This shaft lets a tilting mirror frame turn in a post, and pulls the pivot tight when a thumb screw is turned. Distances are outward from the outer face of the frame's bracket.

- Bracket: 2 mm steel with a 6 mm hole. The frame is 1 mm behind it, so nothing may stand out there. The shaft must never come loose from it.
- Two nylon bushes, 10 mm bore, from 0 to 9 mm and from 10 to 19 mm.
- Washer, from 19 to 22 mm: its 10 mm hole has two flats 8.2 mm apart. It must turn with the shaft, and the shaft must end short of its outer face.
- Thumb screw: M5 × 0.8, tip at 10.9 mm when clamped and up to 0.2 mm deeper. A cone under its head narrows to 3.8 mm at 21 mm.
- Loads: 210 N down, acting 12.5 mm behind the datum; 580 N pull from the screw.
- Quantity: 400 a year, for indoor use.

The shaft is welded to the bracket, so it is mild steel S235, turned and tapped in one chucking and zinc-plated after welding. A diameter of 9.8 mm leaves 0.2 mm in the bushes for plating and free running.

A 5.9 mm spigot, 2 mm long, fills the bracket's hole. A 1.2 mm chamfer on its end makes room for the weld, which can then be dressed flush. The load gives 210 × 12.5 = 2.6 N m, or 130 MPa in the spigot, and the screw's pull adds 21 MPa, against 235 MPa yield.

The body is 21 mm long, so it reaches 2 mm into the washer and stops 1 mm short of its face. The screw can therefore always tighten. Two milled flats, 8 mm across and 3 mm long, key the washer.

The M5 thread is 12 mm deep in a 15 mm drilling, which clears the screw's tip. The mouth is countersunk to 7 mm, so that the cone doesn't strike it.

CAD program (OpenSCAD, mm):

```openscad
// Trunnion. The shoulder is z = 0; the spigot below it is plug-welded into the bracket.

$fn = 96;

UPRIGHT_T = 22;
FRAME_W = 240;
BRACKET_T = 2;
FRAME_PLAY = 1;
FLANGE_T = 1;
WELL_DEPTH = 5;
TRUNNION_D = 9.8;
SPIGOT_HOLE = 6;
FIT = 0.1;
WELD_CHAMFER = 1.2;
FLATS = 8;
FLATS_L = 3;
KEYED_L = 2; // how far the flats reach into the keyed washer
CHAMFER = 0.4;
THREAD_D = 5;
PITCH = 0.8;
TAP_DEPTH = 12;
DRILL_DEPTH = 15;
MOUTH_D = 7;
CHEEK = FRAME_W / 2 + FRAME_PLAY + BRACKET_T;
INSIDE = CHEEK + FLANGE_T;
OUTSIDE = INSIDE + UPRIGHT_T;
WASHER_SEAT = OUTSIDE - WELL_DEPTH + FLANGE_T;
TRUNNION_L = WASHER_SEAT + KEYED_L - CHEEK;

eps = 0.01;

module body() {
    r = TRUNNION_D / 2;
    spigot_r = (SPIGOT_HOLE - FIT) / 2;
    rotate_extrude()
        polygon([
            [0, -BRACKET_T],
            [spigot_r - WELD_CHAMFER, -BRACKET_T],
            [spigot_r, -BRACKET_T + WELD_CHAMFER],
            [spigot_r, 0],
            [r, 0],
            [r, TRUNNION_L - CHAMFER],
            [r - CHAMFER, TRUNNION_L],
            [0, TRUNNION_L]
        ]);
}

module threaded_hole() {
    // countersunk mouth, 90 degrees
    translate([0, 0, TRUNNION_L - MOUTH_D / 2])
        cylinder(h = MOUTH_D / 2 + eps, r1 = 0, r2 = MOUTH_D / 2 + eps);
    translate([0, 0, TRUNNION_L - TAP_DEPTH])
        cylinder(h = TAP_DEPTH + eps, d = THREAD_D);
    translate([0, 0, TRUNNION_L - DRILL_DEPTH])
        cylinder(h = DRILL_DEPTH + eps, d = THREAD_D - PITCH);
}

module flats() {
    for (side = [0, 1])
        mirror([0, side, 0])
            translate([-TRUNNION_D / 2 - eps, FLATS / 2, TRUNNION_L - FLATS_L])
                cube([TRUNNION_D + 2 * eps, TRUNNION_D, FLATS_L + eps]);
}

module trunnion() {
    difference() {
        body();
        threaded_hole();
        flats();
    }
}

trunnion();
```
